Each shoulder of an armless talking robot ends in a round cover with a loudspeaker behind it. Datum: centre of the cover's rear face.

Requirements:

- It lies in a round recess, 106.6 mm across and 4 mm deep to its seat.
- The seat is a bridge 9 mm wide, which runs across the recess along x. It has a 2.3 mm pilot hole at the centre for a 2.9 × 9.5 mm tapping screw, and a 4.4 mm hole at x = 45 that sets the cover's angle.
- Sound must pass, and the bridge should not show through the openings from straight in front.
- The cover comes off from outside with one screw.
- It may stand up to 2 mm out of the recess.
- Visitors will touch it.
- Quantity: 120 a year.

Sound and a hidden bridge decide the pattern. Eight 17 mm holes on a 73 mm circle open about a fifth of the face. They are turned by half a pitch, so none lies on the bridge's line: the nearest edges are 5.5 mm from it, and the bridge reaches 4.5 mm.

The disc is 106 mm across, which leaves 0.3 mm all round, and 5 mm thick, so it stands 1 mm proud. Between holes 10.9 mm of material remains, and 8 mm outside them. Sintered PA12 forms the holes and the rear pin in one piece.

A single central screw can't stop the disc from turning. A 4 mm pin, 3 mm long, enters the bridge's second hole. The screw's head sinks 2.5 mm and bears on the other 2.5. A ring groove, also 2.5 mm deep, surrounds it. The disc's two outer edges have 1 mm chamfers. The front rims of the eight holes, the groove and the screw's recess are drawn square, though visitors' fingers will find them: they need 0.5 mm chamfers before the disc is made.

CAD program (FreeCAD, mm):

```python
"""Shoulder disc."""

import math

import FreeCAD as App
import Part
from FreeCAD import Vector

CLEAR_D = 3.4
DISC_D = 106
DISC_T = 5
DISC_HOLES, DISC_HOLE_D, DISC_CIRCLE, DISC_RECESS = 8, 17, 73, 38

disc = Part.makeCylinder(DISC_D / 2, DISC_T)
disc = disc.makeChamfer(1, [e for e in disc.Edges if isinstance(e.Curve, Part.Circle)])

cuts = []
for i in range(DISC_HOLES):
    angle = math.radians((2 * i + 1) * 180 / DISC_HOLES)
    x = DISC_CIRCLE / 2 * math.cos(angle)
    y = DISC_CIRCLE / 2 * math.sin(angle)
    cuts.append(Part.makeCylinder(DISC_HOLE_D / 2, DISC_T + 2, Vector(x, y, -1)))

recess_base = Vector(0, 0, DISC_T - 2.5)
recess = Part.makeCylinder(DISC_RECESS / 2, 2.5 + 1, recess_base)
recess = recess.cut(Part.makeCylinder(DISC_RECESS / 2 - 6, 2.5 + 1, recess_base))
cuts.append(recess)

cuts.append(Part.makeCylinder(CLEAR_D / 2, DISC_T + 2, Vector(0, 0, -1)))
cuts.append(Part.makeCylinder(3.2, 2.5 + 1, Vector(0, 0, DISC_T - 2.5)))

for tool in cuts:
    disc = disc.cut(tool)

pin = Part.makeCylinder(2, 3, Vector(DISC_D / 2 - 8, 0, -3))  # clocks the disc
disc = disc.fuse(pin).removeSplitter()

result = disc
Part.show(result)
```
